Background: a small power converter has to stand on end on a robot's deck, where floor space is short. This part holds it. Heights are from the deck; distances are from the plane of the converter's mounting base, positive toward the converter.

- Converter: 76 × 30 × 16 mm, 90 g, with M3 threads at heights 42 and 96 mm.
- Its upper lead leaves through a plug that ends at height 123 mm. The lead must be tied just above that.
- Deck: two M3 threads at +13 mm, 10 mm to each side of the middle.
- A 10 mm post stands at +26 mm, 12 mm to one side.
- Another bracket begins at −5 mm.
- Shocks of 3 g in driving over joints in the floor.
- Quantity: one a year.

One face must stand and one must lie, so an angle from a single sheet with one bend is enough. I choose 5052-H32, which bends without cracking at an inside radius equal to its 2 mm thickness. The blank is laser cut with all its holes.

The upright is 34 mm wide, just over the converter's 30. Its foot reaches 20 mm out from the converter's base and stops 1 mm short of the post. The sheet takes 2 mm of the 5 mm free behind.

Under 3 g the converter pulls with 0.09 × 9.81 × 3 = 2.6 N at a height of 69 mm. At the bend that is 0.18 N m on a 34 × 2 mm section, or 8 MPa.

The upright runs on to 147 mm. A slot of 5 × 33 mm, from 109 to 142 mm, takes a cable tie above the plug. The tie goes through the slot and round one edge of the upright, hard against the slot's upper end, where a tug on the lead doesn't reach the contacts; lower down, a tug could slide it up the slot and draw the plug out.

The part in build123d (millimetres):

```python
"""Rack upright. Carries the 12 V converter; its slot takes cable ties.
x counts from the back of the sheet, 2 mm behind the converter's base, and z from the deck."""

from build123d import *

CLEAR = {2.5: 2.9, 3: 3.4, 4: 4.5, 5: 5.5, 10: 11}  # ISO 273, medium
LEAD_IN = 0.4
SHEET = 2
BRACKET_FOOT = 22
BRACKET_SCREW = 15
RACK_W = 34
RACK_H = 147
RACK_SCREWS = (-10, 10)
RACK_HOLES = (42, 96)
UP = (0, 0, 1)


def on(point, normal=UP, x=None):
    """A place on a face, with z out of that face."""
    return Location(Plane(origin=point, z_dir=normal, x_dir=x))


def spots(points, z, normal=UP):
    return [on((x, y, z), normal) for x, y in points]


def shape(points, r=0):
    """A polygon with round corners."""
    with BuildSketch() as sketch:
        Polygon(*points, align=None)
        if r:
            fillet(sketch.vertices(), r)
    return sketch.sketch if sketch.face().normal_at().Z > 0 else Sketch([-sketch.face()])


def panel(x0, x1, y0, y1, r):
    return shape([(x0, y0), (x1, y0), (x1, y1), (x0, y1)], r)


def half_section(*points, lead_in=LEAD_IN):
    """Half the section of a round piece through (diameter, z) corners, with a lead-in on each square outside corner."""
    path = [Vector(d / 2, z) for d, z in points]
    turning = sum(a.cross(b).Z for a, b in zip(path, path[1:] + path[:1]))
    broken = []
    for before, corner, after in zip(path[-1:] + path[:-1], path, path[1:] + path[:1]):
        a, b = before - corner, after - corner
        square = corner.X > 0 and abs(a.dot(b)) < 1e-6 and b.cross(a).Z * turning > 0
        if lead_in and square and min(a.length, b.length) > 2.2 * lead_in:
            broken += [corner + a.normalized() * lead_in, corner + b.normalized() * lead_in]
        else:
            broken.append(corner)
    return Plane.XZ * shape([(p.X, p.Y) for p in broken])


def round_body(*points, lead_in=0):
    with BuildPart() as body:
        revolve(half_section(*points, lead_in=lead_in), Axis.Z)
    return body.part


def drilled(d, depth):
    return round_body((0, 0), (d, 0), (d, -depth), (0, -depth))


def holes(tool, places):
    """Sinks the tool into the part in hand at each place."""
    add([place * tool for place in places], mode=Mode.SUBTRACT)


def bent_section(path, t):
    """Sheet of thickness t along a centre line in XZ, bent square with an inner radius of t."""
    with BuildSketch() as sketch:
        with BuildLine():
            FilletPolyline(*path, radius=1.5 * t)
        trace(line_width=t)
    return Plane.XZ * sketch.sketch.clean()


def bracket_section(height):
    return [(SHEET / 2, height), (SHEET / 2, SHEET / 2), (BRACKET_FOOT, SHEET / 2)]


width = RACK_W
height = RACK_H
feet = RACK_SCREWS
window = panel(-2.5, 2.5, RACK_H - 38, RACK_H - 5, 2)
hole_d = CLEAR[3]
web_holes = [(0, z) for z in RACK_HOLES]

with BuildPart() as bracket:
    extrude(bent_section(bracket_section(height), SHEET), width / 2, both=True)
    with BuildSketch(Plane.YZ):
        add(window)
        with Locations(*web_holes):
            Circle(hole_d / 2)
    extrude(amount=SHEET, mode=Mode.SUBTRACT)
    holes(drilled(CLEAR[3], SHEET), spots([(BRACKET_SCREW, y) for y in feet], SHEET))

result = bracket.part
```
